Inside a capacitor's bellows, this part carries the turning nut of the drive, steadies the folds and draws heat into the cooled flange. Depths are from the flange's face. The flange has a 30 mm bore and a 31.5 mm counterbore 2.5 mm deep. The bellows' neck, 29.93 mm inside, runs from 4.5 to 7 mm; its folds below are 30 mm inside. An 8 × 16 × 5 mm thrust bearing must rest at 18 mm, under a nut with a 16.32 mm journal. An M6 screw passes through, and its 13.94 mm head must stop at 20 mm. A hot sleeve, 23.5 mm across, slides up to 21 mm, and the plate below it up to 58 mm. The bearing carries 168 N; the stop squeezes with 2.8 kN. The bellows' air must get in and out. Flange and neck are brazed; 2,000 a year.

Heat has to travel up this part to the flange, so it is oxygen-free copper, turned from bar.

The head is 31.44 mm and the spigot for the neck 29.87 mm, each 0.06 mm under its mate for filler. A 0.6 mm taper leads into the neck. Below it the shank is 29.2 mm, which leaves 0.4 mm to the folds: close enough to keep them straight and take their heat. The whole part is 57 mm long and ends 1 mm above the plate's highest position.

A 16.4 mm bore, 18 mm deep, holds the bearing and guides the journal with 0.08 mm of play. Under it a 2 mm ledge with a 6.6 mm hole passes the screw and stops its head. The 2.8 kN spreads over about 105 mm², or 27 MPa.

Below the ledge a 24 mm bore takes the sleeve with 0.25 mm a side. Two 2.5 mm holes on a 21 mm circle let the air through.

The part in CadQuery (millimetres):

```python
"""Bearing support. Hangs from the flange as a guide inside the bellows, which breathes through this part's two vents."""

import cadquery as cq

BRAZE_GAP = 0.06  # off the diameter of each brazed spigot
EDGE = 0.3  # broken edges
SEAM = 0.2  # chamfers that take the filler at a seam
FLANGE_H = 8.5
BELLOWS_BORE = 30
BELLOWS_COPPER = 0.035  # plated inside and out: two skin depths at 13.56 MHz, 2.5 milliohms
CUFF_H = 2.5
WELL_H = 4
CUFF_LEAD = 0.6  # leads the bearing support into the upper neck
FOLD_PLAY = 0.4  # a side, round the bearing support, which keeps the folds straight and cools them
BEARING_SEAT_D = 16.4  # the thrust bearing floats in it; the nut's journal runs in it
SUPPORT_HEAD_D = 31.5
SUPPORT_HEAD_H, SUPPORT_H, SUPPORT_BORE, SUPPORT_NOSE = 2.5, 57, 24, 1.5
LEDGE_H, LEDGE_BORE, BEARING_DEPTH = 2, 6.6, 18
VENTS, VENT_D, VENT_PCD = 2, 2.5, 21
CUFF_D = BELLOWS_BORE - 2 * BELLOWS_COPPER - BRAZE_GAP
SUPPORT_D = BELLOWS_BORE - 2 * FOLD_PLAY
SUPPORT_NECK = FLANGE_H - WELL_H + CUFF_H

head_r = (SUPPORT_HEAD_D - BRAZE_GAP) / 2
profile = [
    (0, 0),
    (head_r - SEAM, 0),
    (head_r, -SEAM),
    (head_r, SEAM - SUPPORT_HEAD_H),
    (head_r - SEAM, -SUPPORT_HEAD_H),
    (CUFF_D / 2, -SUPPORT_HEAD_H),
    (CUFF_D / 2, CUFF_LEAD - SUPPORT_NECK),
    (SUPPORT_D / 2, -SUPPORT_NECK),
    (SUPPORT_D / 2, -SUPPORT_H),
    (0, -SUPPORT_H),
]

support = (
    cq.Workplane("XZ")
    .polyline(profile).close()
    .revolve(360, (0, 0, 0), (0, 1, 0))
    .faces("<Z").edges().fillet(SUPPORT_NOSE)
)

# bearing seat and ledge from above, wide bore from below
support = (
    support
    .faces(">Z").workplane().cboreHole(LEDGE_BORE, BEARING_SEAT_D, BEARING_DEPTH)
    .faces("<Z").workplane().hole(SUPPORT_BORE, SUPPORT_H - BEARING_DEPTH - LEDGE_H)
)
support = support.faces(">Z").edges(cq.selectors.RadiusNthSelector(0)).chamfer(EDGE)
support = support.faces("<Z").edges(cq.selectors.RadiusNthSelector(0)).chamfer(EDGE)

# vents
support = (
    support
    .faces(">Z").workplane()
    .polarArray(VENT_PCD / 2, 0, 360, VENTS)
    .hole(VENT_D, BEARING_DEPTH + LEDGE_H)
)

result = support
```
